- Ties together the ears that carry five tines round the tower of a model grab, and sets them at the right angle to five webs between them.
- Datum: the tower's axis; heights from the tine pivots. The plate's underside is at +8.
- Core tube: 25 mm outside, passing through.
- Ears: a pair per tine, every 72°, each 1.5 mm thick, inner faces 4.9 mm either side of the tine's centre plane. Their tabs run from radius 14.5 to 18.
- Webs: 3 mm thick, halfway between the tines, reaching out to radius 14.5 where they pass the plate.
- Tines: heads 9.4 mm wide. Fully open, their backs come in to radius 22.0 at height 8.
- Each pivot, at radius 24.4, carries up to 270 N.
- Welded assembly, used wet and sandy; 300 a year.

The plate has to hold ten ears and five webs in position while they are welded, so the locating features are cut into it. I laser-cut it from 1.5 mm stainless 304, which welds to its neighbours and doesn't rust.

It is a 45 mm disc, which backs the ears to within 2.5 mm of the pivots' radius. Ten slots take the ear tabs with 0.25 mm of play. The core hole is 25.25 mm, and five keyways 3.2 mm wide open from it for the webs. Since one cut makes both slots and keyways, the angle between ears and webs doesn't depend on the welder.

A full disc would foul the open tines. Five notches, 9.8 mm wide and starting at radius 19.5, let the tine heads swing through between their ears.

The model, in CadQuery:

```python
"""Base plate. Its underside, at +8 in the brief, lies on z = 0 here; one tine is on +x."""

import cadquery as cq

TINES = 5
SECTOR = 360 / TINES
SIDE_PLAY = 0.2  # on each side of a tine's head, between its ears
TAB_PLAY = 0.25  # of an ear's tab in its slot, and of the core tube in its hole
SLIP = 0.2  # of a web in its keyway
SIDE_T = 1
RIB_GAP = 7.4
RIB_HALF = RIB_GAP / 2 + SIDE_T
CORE_D = 25
CORE_WALL = 1
PLATE_T = 1.5
BASE_R = 22.5
BASE_NOTCH_R = 19.5
LOWER_EAR_Y = RIB_HALF + SIDE_PLAY
LOWER_TAB = (14.5, 18)
WEB_T = 3
WEB_SPINE = 2  # a web's spine, the edge that enters the plate, stands so far out from the core tube


def ear_slots(tab, y):
    """The places of the slots for the ears' tabs, a pair to each tine."""
    return [
        cq.Location((0, 0, 0), (0, 0, 1), i * SECTOR)
        * cq.Location((sum(tab) / 2, side * (y + PLATE_T / 2), 0))
        for i in range(TINES)
        for side in (-1, 1)
    ]


spine_inner = CORE_D / 2 - CORE_WALL

plate = (
    cq.Workplane("XY")
    .circle(BASE_R)
    .circle((CORE_D + TAB_PLAY) / 2)
    .extrude(PLATE_T)
    # slots for the ears' tabs
    .pushPoints(ear_slots(LOWER_TAB, LOWER_EAR_Y))
    .rect(LOWER_TAB[1] - LOWER_TAB[0] + TAB_PLAY, PLATE_T + TAB_PLAY)
    .cutThruAll()
    # slots for the webs' spines
    .polarArray(spine_inner, SECTOR / 2, 360, TINES)
    .rect(CORE_D / 2 + WEB_SPINE + SLIP - spine_inner, WEB_T + SLIP, centered=(False, True))
    .cutThruAll()
    # notches for the tines
    .polarArray(BASE_NOTCH_R, 0, 360, TINES)
    .rect(BASE_R, 2 * LOWER_EAR_Y, centered=(False, True))
    .cutThruAll()
)

result = plate
```
